Where a motor's power plug passes from the connector box into the housing, the joint must keep out water to IP67 at about 115 °C, in coolant splash. The housing has a flat face with a 26 x 10 mm window, corners 4.5 mm. The box, screwed down metal to metal, has a recess 1.6 mm deep round the same centre, 32.6 x 16.6 mm with 7.8 mm corners. A plug of 17 x 7.2 mm stands in the middle of the window and would otherwise be free to rattle. Plan for 6,000 seals a year.

A flat seal cut from sheet with a steel-rule die is enough, since both faces are flat and the recess sets the squeeze. The sheet is 2 mm thick in a 1.6 mm recess, so it is pressed by 20% whatever the screws' torque. FKM is chosen because nitrile doesn't last above about 100 °C.

The outline is 32 x 16 mm, which leaves 0.3 mm all round for the rubber to spread. That gives a sealing rim 3 mm wide outside the window. The inner edge reaches 1 mm into the window, to 24 x 8 mm. Before the box is screwed down, this lip stands 0.4 mm from the plug's two broad sides. The squeeze displaces 3 x 0.4 = 1.2 mm² of rubber per mm of rim, and the outer gap takes only 0.3 x 1.6 = 0.48 mm² of it. The other 0.72 mm² pushes the 2 mm thick lip inward by about 0.36 mm, so that it all but touches the plug and steadies it, and no separate clip is needed.

The part in CadQuery (millimetres):

```python
"""Box gasket."""

import cadquery as cq

BOX_GASKET_T = 2
WINDOW_W = 26
WINDOW_FROM = 7.3
WINDOW_TO = 17.3
WINDOW_R = 4.5
BOX_GASKET_RIM = 3
BOX_GASKET_LIP = 1
BOX_WINDOW_L = WINDOW_TO - WINDOW_FROM


def round_window(margin):
    return (
        cq.Workplane("XY")
        .rect(WINDOW_W + 2 * margin, BOX_WINDOW_L + 2 * margin)
        .extrude(BOX_GASKET_T)
        .edges("|Z")
        .fillet(WINDOW_R + margin)
    )


result = round_window(BOX_GASKET_RIM).cut(round_window(-BOX_GASKET_LIP))
```
